This beam carries a mill's moving table, 300 N with its load, and takes 850 N of screw thrust along its length; 60 are needed a year, and the machine's bridge can use another 60 lengths of the same section. In mm from its centreline and back from the control strip, it spans cross members at 14 and 821.5, held by M6 screws at ±24 and ±76, 18 below the rail seat. Two rail feet, 40 wide, lie at ±77 from 92 to 652, with M5 screws 15 either side at 147, 297, 447 and 597; the end bearing has M5 screws at ±22, 197.5 and dowels at 207; the drive housing has screws at 616 and 636 and dowels at 626. From 650 back, the motor flange, 60 wide, hangs 9 below the seat. Deck bearers screw to the sides at ±103.5, with M4 screws at 130, 438 and 746, 15 below the seat, and the floor is 30 below the seat. Deck posts screw in with M4 threads at ±58.5, 80 and 664 back; the hood's guard lock has M5 screws at ±40, 66 back. The limit switches have M3 screws 31.6 left of the centreline at 240 and 246, and 31.6 right of it at 580 and 586.

Rails, bearings and motor must share one true surface on a long, light beam. With 120 lengths a year of one section, an aluminium extrusion pays: hollow, 207 x 30, with metal only where threads need it.

The top skin is 7 mm, the full grip of an M5 rail screw. Thick webs stand at ±24 and ±76. They hold the end threads, and the inner pair also takes the bearing screws and dowels. With I about 3.7 x 10⁵ mm⁴, 300 N at mid-span bends the beam 0.13 mm if its ends are taken as hinged.

The seat, a 2 mm shoulder beside one rail, the dowel holes, both ends and the motor pocket are milled in one set-up, so rail and screw run parallel. The pocket is 72 wide and 10 deep, 1 mm clear of the flange, and opens at the rear end so a driver reaches the lower motor screws, 2.6 below the seat, and the motor can be drawn back off its coupling and lifted out. It cuts into the hollows, but near the support, where bending is small.

The part in build123d (millimetres):

```python
"""Bed: x runs back from the control strip's front, y to the left from the centreline, z up from the rail seat."""

from collections import namedtuple
from build123d import *

PITCH = {3: 0.5, 4: 0.7, 5: 0.8, 6: 1, 8: 1.25, 10: 1.5}
TAP_DRILL = {3: 2.5, 4: 3.3, 5: 4.2, 6: 5, 8: 6.8, 10: 8.5}
DOWEL_L = 16
DOWEL_TIGHT = 4.98
LEAD_IN, POCKET_R = 0.5, 6
SHEET = 1.5
LEFT = (-1, 0, 0)
RIGHT = (1, 0, 0)
BACK = (0, 1, 0)
UP = (0, 0, 1)
DOWN = (0, 0, -1)
SIDES = (-1, 1)


def span(size, middle=0):
    return middle - size / 2, middle + size / 2


DEPTH = 835
BASE = 30
REAR = DEPTH - SHEET
STRIP_T = 2
CROSS_T = 12
FRAME_FRONT, FRAME_REAR = STRIP_T + CROSS_T, REAR - CROSS_T
DECK_RIB_X = 58.5
POST_Y, STUD_Y = (80, 664), (226, 372, 518)
POSTS, DECK_STUDS = ([(s * DECK_RIB_X, y) for s in SIDES for y in row] for row in (POST_Y, STUD_Y))
BEARER_BOLTS = (130, 438, 746)
BEARER_Z = 45
LOCK_SCREWS = [(s * 40, 66) for s in SIDES]
BEAM_W, BEAM_T, BEAM_SKIN, BEAM_BACK = 207, 30, 7, 4
BEAM_VOIDS = [(-97.5, -82.5), (-69.5, -30), (-17.5, 17.5), (30, 69.5), (82.5, 97.5)]
BEAM_PORTS, PORT_Z = (-76, -24, 24, 76), -18
SHOULDER = 2  # a milled edge beside each axis, against which its master rail lies
RAIL_W = 40
RAIL_BOLTS = 15
GUIDE_BOLTS = (15, 16)
NUT_FLANGE = (48, 40, 10)
NUT_BLOCK, NUT_BLOCK_BOLTS = (40, 52, 43), (12, 21)
HOUSING_L = 69
HOUSING_FLANGE = 10
HOUSING_BOLTS = (-24, -44)
BOLT_Y = 22
RETAINER = (5, 54, 38)
END_BOLT = -14.5
HOUSING_DOWEL, END_DOWEL = sum(HOUSING_BOLTS) / 2, -5
BUFFER = 10
MOTOR_POCKET = 10
SENSOR_Y = 31.6
SENSOR_BOLTS = (10, 16)
OVERRUN = 2  # from each limit switch to its buffer


class Stage(namedtuple("Stage", "name frame pose low travel lead gauge blocks nut rail bolts sense", defaults=[1])):
    """One linear axis: the saddle's middle stands at pose, and runs from low through its travel; with sense -1 the saddle stands and the rails travel."""

    high = property(lambda a: a.low + a.travel + 2 * OVERRUN)
    stops = property(lambda a: [a.sense * (u - a.pose) for u in (a.low, a.high)])
    motor = property(lambda a: a.high + a.nut + NUT_BLOCK[0] / 2 + BUFFER + RETAINER[0] + HOUSING_L)
    end = property(lambda a: a.low + a.nut - NUT_BLOCK[0] / 2 - NUT_FLANGE[2] - BUFFER)
    pocket = property(lambda a: ((a.motor - HOUSING_FLANGE - 4, DEPTH), span(72)))  # open to the end, for the driver and to draw the motor
    sensors = property(lambda a: [(a.low + a.nut - NUT_BLOCK[0] / 2 - OVERRUN, SENSOR_Y), (a.high + a.nut + NUT_BLOCK[0] / 2 - 3 * OVERRUN, -SENSOR_Y)])
    rail_holes = property(lambda a: [(u, s * a.gauge + t * RAIL_BOLTS) for s in SIDES for u in a.bolts for t in SIDES])
    guides = property(lambda a: [(u * a.blocks, s * a.gauge) for s in SIDES for u in SIDES])
    guide_holes = property(lambda a: [p for g in a.guides for p in four(*GUIDE_BOLTS, *g)])
    nut_holes = property(lambda a: four(*NUT_BLOCK_BOLTS, a.nut))
    housing_holes = property(lambda a: [(a.motor + u, s * BOLT_Y) for u in HOUSING_BOLTS for s in SIDES])
    end_holes = property(lambda a: [(a.end + END_BOLT, s * BOLT_Y) for s in SIDES])
    sensor_holes = property(lambda a: [(u + bolt, v) for u, v in a.sensors for bolt in SENSOR_BOLTS])
    dowel_holes = property(lambda a: [(u, s * BOLT_Y) for u in (a.motor + HOUSING_DOWEL, a.end + END_DOWEL) for s in SIDES])
    datum = property(lambda a: a.gauge + RAIL_W / 2)


TABLE_Y = 272
Y = Stage("Y", Plane((0, 0, BASE + BEAM_T), BACK, UP).location, TABLE_Y, 220, 300, 10, 77, 90, 32, (92, 652), range(147, 598, 150))


def four(a, b, u=0, v=0):
    return [(u + s * a, v + t * b) for s in SIDES for t in SIDES]


def at_x(x, points):
    return [(x, *p) for p in points]


def at_z(z, points):
    return [(*p, z) for p in points]


def facing(point, way):
    return Plane(origin=point, z_dir=way).location


def outline(corners):
    """A sketch through corners (u, v), or (u, v, radius)."""
    with BuildSketch() as sketch:
        Polygon(*[c[:2] for c in corners], align=None)
        for c in corners:
            if len(c) > 2 and c[2]:
                fillet(sketch.vertices().sort_by_distance((c[0], c[1], 0))[0], c[2])
    return sketch.sketch


def rectangle(u, v, radius=0):
    return outline([(u[0], v[0], radius), (u[1], v[0], radius), (u[1], v[1], radius), (u[0], v[1], radius)])


def prism(sketch, axis, limits, mode=Mode.ADD):
    """Extrudes a sketch along x (drawn in y, z), y (x, z) or z (x, y)."""
    low, high = sorted(limits)
    plane = {"x": Plane.YZ.offset(low), "y": Plane.XZ.offset(-high), "z": Plane.XY.offset(low)}[axis]
    extrude(plane * sketch, high - low, dir=plane.z_dir, mode=mode)


def block(x, y, z, mode=Mode.ADD):
    with Locations((sum(x) / 2, sum(y) / 2, sum(z) / 2)):
        Box(abs(x[1] - x[0]), abs(y[1] - y[0]), abs(z[1] - z[0]), mode=mode)


def turned(profile, points=((0, 0, 0),), way=UP, mode=Mode.ADD):
    """A body of revolution through (diameter, distance) at each point, along way."""
    corners = [(0, 0, profile[0][1])] * (profile[0][0] > 0) + [(d / 2, 0, h) for d, h in profile] + [(0, 0, profile[-1][1])] * (profile[-1][0] > 0)
    solid = Solid.revolve(Face(Wire.make_polygon(corners)), 360, Axis.Z)
    with Locations(*[facing(p, way) for p in points]):
        add(solid, mode=mode)


def rod(d, limits, points=((0, 0, 0),), way=UP, mode=Mode.ADD):
    turned([(d, limits[0]), (d, limits[1])], points, way, mode)


def drilled(points, way, d, depth):
    rod(d, (0, depth), points, way, Mode.SUBTRACT)


def tapped(points, way, m, depth):
    """A blind thread, with the tap drill's room under it."""
    core, floor = TAP_DRILL[m], depth + 1.6 * PITCH[m]
    turned([(m, 0), (m, depth), (core, depth), (core, floor), (0, floor + 0.3 * core)], points, way, Mode.SUBTRACT)


def reamed(points, way, d, depth, blind=False):
    """A dowel hole with its lead-in."""
    floor = [(d - 0.2, depth), (d - 0.2, depth + 0.5), (0, depth + 0.5 + 0.3 * (d - 0.2))] if blind else []
    turned([(d + 2 * LEAD_IN, 0), (d, LEAD_IN), (d, depth), *floor], points, way, Mode.SUBTRACT)


def shoulder(stage, run, wide):
    block(run, (stage.datum, wide / 2), (0, SHOULDER))


def seat_holes(stage, skin):
    drilled(at_z(0, stage.rail_holes), DOWN, 5, skin)
    drilled(at_z(0, stage.sensor_holes), DOWN, 3, 10)


def beam(stage, run):
    with BuildPart() as part:
        block(run, span(BEAM_W), (-BEAM_T, 0))
        shoulder(stage, run, BEAM_W)
        for void in BEAM_VOIDS:
            prism(rectangle(void, (BEAM_BACK - BEAM_T, -BEAM_SKIN), 2), "x", run, Mode.SUBTRACT)
        ports = [(v, PORT_Z) for v in BEAM_PORTS]
        drilled(at_x(run[0], ports), RIGHT, TAP_DRILL[6], run[1] - run[0])
        drilled(at_x(run[0], ports), RIGHT, 6, 20)
        drilled(at_x(run[1], ports), LEFT, 6, 20)
        prism(rectangle(*stage.pocket, POCKET_R), "z", (-MOTOR_POCKET, 0), Mode.SUBTRACT)
        seat_holes(stage, BEAM_SKIN)
        tapped(at_z(0, stage.housing_holes + stage.end_holes), DOWN, 5, 9)
        reamed(at_z(0, stage.dowel_holes), DOWN, DOWEL_TIGHT, DOWEL_L / 2, blind=True)
    return part.part


with BuildPart() as part:
    add(beam(Y, (FRAME_FRONT, FRAME_REAR)))
    drilled([(y, -x, 0) for x, y in POSTS], DOWN, 4, BEAM_SKIN)
    drilled([(y, -x, 0) for x, y in LOCK_SCREWS], DOWN, 5, BEAM_SKIN)
    for side in SIDES:
        drilled([(y, side * BEAM_W / 2, BEARER_Z - BASE - BEAM_T) for y in BEARER_BOLTS], (0, -side, 0), 4, BEAM_W / 2 - BEAM_VOIDS[-1][1])

result = part.part
```
